- Joins a drone's propeller and the motor's outer bell to two bearings. 360 a year.
- Datum: lower face of the lower bearing; heights in mm.
  - 0 to 10 and 24 to 34: ball bearings, 17 mm bore, with a loose spacer between their inner rings.
  - Up to 37: the fixed housing, with a 31 mm opening above the upper bearing.
  - 48 to 52: the bell's web, bore 16.95 mm.
  - From 52: the propeller hub, bore 17.06 mm.
- Web and hub share four 6.6 mm holes on a 36 mm circle.
- A heavy washer, 21 mm across with an 8.4 mm hole, closes the stack under the lower bearing.
- Loads: 410 N upward; 23 N m between bell and propeller; 2,700 rpm.
- Open to damp air.

Damp air and turned bearing seats suggest stainless 303, which cuts cleanly. The loads are modest.

The seats are 17.01 mm, a light press in the bearings. Above them a 22 mm collar rests on the upper inner ring and passes through the housing's opening. It carries a flange 46 mm across and 7 mm thick, whose underside at 41 mm clears the housing by 4 mm.

Four M6 threads in the flange clamp hub, web and flange together. The 23 N m thus goes straight from bell to propeller, at 320 N for each screw. A 17 mm spigot centres both and ends 5 mm inside the hub.

The lower end stops 0.3 mm short of the bearing's face, so the washer presses on the inner ring and not on the shaft. An M8 thread, 16 mm deep, takes its screw, which carries the lift. Seats and flange are turned in one chucking, so that they run true.

The part in FreeCAD (millimetres):

```python
"""Motor shaft, upright as in use. The lower face of the lower bearing lies at z = 39, so z is the brief's height plus 39."""

import math
import FreeCAD as App
import Part
from FreeCAD import Vector

PITCH = {3: 0.5, 4: 0.7, 5: 0.8, 6: 1, 8: 1.25, 10: 1.5}
LEAD_IN = 0.5
BEARING = (17, 35, 10)  # 6003
BEARING_Z = (39, 63)
SHAFT_D = BEARING[0] + 0.01
BELL_TOP = 91
BELL_WEB = 4
FLANGE_D, FLANGE_Z, COLLAR_D, SHAFT_TOP = 46, 80, 22, 96
SHAFT_END = BEARING_Z[0] + 0.3
SHAFT_THREAD = 16
PROP_PCD = 36


def polar(radius, degrees):
    return radius * math.cos(math.radians(degrees)), radius * math.sin(math.radians(degrees))


def rod(d, z0, z1, at=(0, 0)):
    return Part.makeCylinder(d / 2, z1 - z0, Vector(*at, z0))


def turned(profile):
    """A solid of revolution about z through (radius, z) points."""
    points = [Vector(r, 0, z) for r, z in profile]
    face = Part.Face(Part.makePolygon(points + points[:1]))
    return face.revolve(Vector(0, 0, 0), Vector(0, 0, 1), 360)


BEARING_TOP = BEARING_Z[1] + BEARING[2]
PROP_SCREWS = [polar(PROP_PCD / 2, 45 + 90 * i) for i in range(4)]
WEB_Z = BELL_TOP - BELL_WEB
SHAFT_R = SHAFT_D / 2
SHAFT_OUTSIDE = [(SHAFT_R - LEAD_IN, SHAFT_END), (SHAFT_R, SHAFT_END + LEAD_IN), (SHAFT_R, BEARING_TOP), (COLLAR_D / 2, BEARING_TOP), (COLLAR_D / 2, FLANGE_Z), (FLANGE_D / 2, FLANGE_Z),
                 (FLANGE_D / 2, WEB_Z), (SHAFT_R, WEB_Z), (SHAFT_R, SHAFT_TOP - LEAD_IN), (SHAFT_R - LEAD_IN, SHAFT_TOP)]
SHAFT_HOLES = [rod(6, FLANGE_Z, WEB_Z, at) for at in PROP_SCREWS]
SHAFT_BORE = 8 - PITCH[8]

shaft = turned([(0, SHAFT_END), *SHAFT_OUTSIDE, (0, SHAFT_TOP)])
shaft = shaft.cut(rod(SHAFT_BORE, SHAFT_END, SHAFT_TOP))
shaft = shaft.cut(rod(8, SHAFT_END, SHAFT_END + SHAFT_THREAD))  # M8 for the retaining screw
for hole in SHAFT_HOLES:
    shaft = shaft.cut(hole)

result = shaft.removeSplitter()
Part.show(result)
```
